This small arm sits inside a turbocharger and passes the boost control's movement from a shaft to a ring.

- Datum: the shaft's axis, which is parallel to the ring's and 34 mm from it.
- Shaft: ends in a 5.5 mm tenon, 2 mm long, under a 6.92 mm shoulder. It brings up to 4.6 N m.
- Ring: carries a 5 mm pin at radius 46, long enough to pass the arm.
- Travel: the arm swings from 12° on one side of the line between the axes to 23.4° on the other. The pin's distance from the shaft then varies between 12.0 and 12.8 mm.
- Room: a wall 9 mm from the axis towards the ring's centre, another 17.5 mm away outward; fixed pin heads leave 18 mm to each side.
- The pin must enter along its own axis at assembly.
- Hot exhaust leakage, no oil. 20,000 a year, cheaply.

Because the pin's distance changes as the arm swings, a round hole would jam. An open slot lets the pin slide, and lets it enter from below at assembly.

The fork is pierced and blanked from 2 mm stainless 304 strip, the cheapest way to a flat part in quantity. The slot is 5.1 mm wide, for 0.1 mm of play on the pin. Its round end is centred 11.5 mm from the shaft, so the pin never reaches the bottom.

At 14 mm wide, each prong keeps 4.45 mm. At 12.8 mm the pin pushes with 4.6 N m / 12.8 mm = 360 N. Near the slot's bottom, 2.5 mm further in, a prong is 4.75 mm wide and bends with 360 × 2.5 × 6 / (2 × 4.75²) = 120 MPa. Cold 304 bears that; hot, it is to be tested. The prongs end 15 mm out, and their rounded corners pass the outer wall with about 1 mm to spare. A 5.6 mm hole takes the tenon, which is then welded in.

CAD program (CadQuery, mm):

```python
"""Fork."""

import cadquery as cq

SLIP = 0.1
PLATE = 2
DRIVE_R = 46
DRIVE_PIN_D = 5
CONTROL_R = 34
CONTROL_TENON = 5.5
FORK_L = 15
FORK_W = 14

SLOT_W = DRIVE_PIN_D + SLIP
SLOT_L = 2 * (FORK_L - DRIVE_R + CONTROL_R + 0.5) + SLOT_W

result = (
    cq.Workplane("XY")
    .moveTo(0, -FORK_W / 2)
    .lineTo(FORK_L, -FORK_W / 2)
    .lineTo(FORK_L, FORK_W / 2)
    .lineTo(0, FORK_W / 2)
    .threePointArc((-FORK_W / 2, 0), (0, -FORK_W / 2))
    .close()
    .extrude(PLATE)
    .moveTo(FORK_L, 0)
    .slot2D(SLOT_L, SLOT_W)
    .cutBlind(PLATE)
    .edges("|Z and >X")
    .fillet(1.2)
    .moveTo(0, 0)
    .circle((CONTROL_TENON + SLIP) / 2)
    .cutBlind(PLATE)
)
```
